A safety scanner looks out sideways through a slit in each front corner of a truck's steel skirt. Each slit needs a floor and a ceiling: 800 pieces a year, preferably all alike.

Take x from the truck's middle and y rearward from the skirt's outer face. The skirt is 5 mm thick; its inner faces lie at y 5 and x 365, joined by an 80 mm inside radius. The slit's back wall, 3 mm sheet, has its front face on the line from x 105, y 5 to x 365, y 90. A castor swings behind, so stay within 8 mm of that line.

The slit is open from 105 to 158 mm above the floor, and nothing may stand in that height.

The skirt's band below the slit carries a bumper of about 4 kg. It needs tying to the back wall so that it does not shake or bend when kicked.

The slit cuts through the skirt's rounded corner, so the band below would otherwise hang free from x 105 round to the side. A flat ledge, welded to skirt and back wall along its edges, turns band and wall into a stiff angle.

Its outline follows the neighbours: straight along the skirt's front, an 80 mm radius in the corner, then back along the wall. It covers the wall's 3 mm thickness, so the wall's edge lands fully on it and can be welded.

I use 3 mm S235, laser-cut. It matches the wall, and with welds along its edges it needs no folds. The ledges lie just outside the open height, below 105 mm and above 158 mm, so they take nothing from the scanner's view.

The piece is flat and has no holes, so it can be turned over: one outline serves as floor and ceiling on both sides. It is powder coated with the skirt.

The part in build123d (millimetres):

```python
"""Slit ledge. Floor and ceiling of a slit; the floor ties the skirt's lower band to the slit's wall, and the ceiling ties the wall to the skirt above.

x and y are the truck's; z counts from the middle of the sheet's thickness, not from the ground."""

import math
from build123d import *

HALF = 370
SKIRT_T = 5
CORNER = 85
SLIT_X = 105
SLIT_Y = 90
SLIT_T = 3
Z = (0, 0, 1)


def closed(turns):
    """A face from (start, middle, end) arcs and (point,) corners, joined by lines."""
    edges = []
    for turn, following in zip(turns, turns[1:] + turns[:1]):
        if len(turn) == 3:
            edges.append(Edge.make_three_point_arc(*turn))
        if (turn[-1] - following[0]).length > 1e-6:
            edges.append(Edge.make_line(turn[-1], following[0]))
    return Face(Wire(edges))


def outline(*corners, mode=Mode.ADD):
    """A polygon; a corner (x, y, r) is rounded."""
    points, turns = [Vector(*c[:2]) for c in corners], []
    for k, corner in enumerate(corners):
        here = points[k]
        if len(corner) == 2:
            turns.append((here,))
            continue
        back, on = (points[k - 1] - here).normalized(), (points[(k + 1) % len(points)] - here).normalized()
        half, r = math.radians(back.get_angle(on)) / 2, corner[2]
        reach = r / math.tan(half)
        turns.append((here + back * reach, here + (back + on).normalized() * (r / math.sin(half) - r), here + on * reach))
    add(closed(turns), mode=mode)


SLIT_ENDS = [Vector(SLIT_X, SKIRT_T), Vector(HALF - SKIRT_T, SLIT_Y)]  # of the right slit's wall, which stands just behind the scanner's last beam
SLIT_WAY = (SLIT_ENDS[1] - SLIT_ENDS[0]).normalized()
SLIT_BACK = Vector(Z).cross(SLIT_WAY) * SLIT_T

inner, outer = SLIT_ENDS
with BuildPart() as ledge:
    with BuildSketch():
        outline((inner.X, inner.Y), (outer.X, inner.Y, CORNER - SKIRT_T), *[(p.X, p.Y) for p in (outer, outer + SLIT_BACK, inner + SLIT_BACK)])
    extrude(amount=SLIT_T / 2, both=True)

result = ledge.part
```
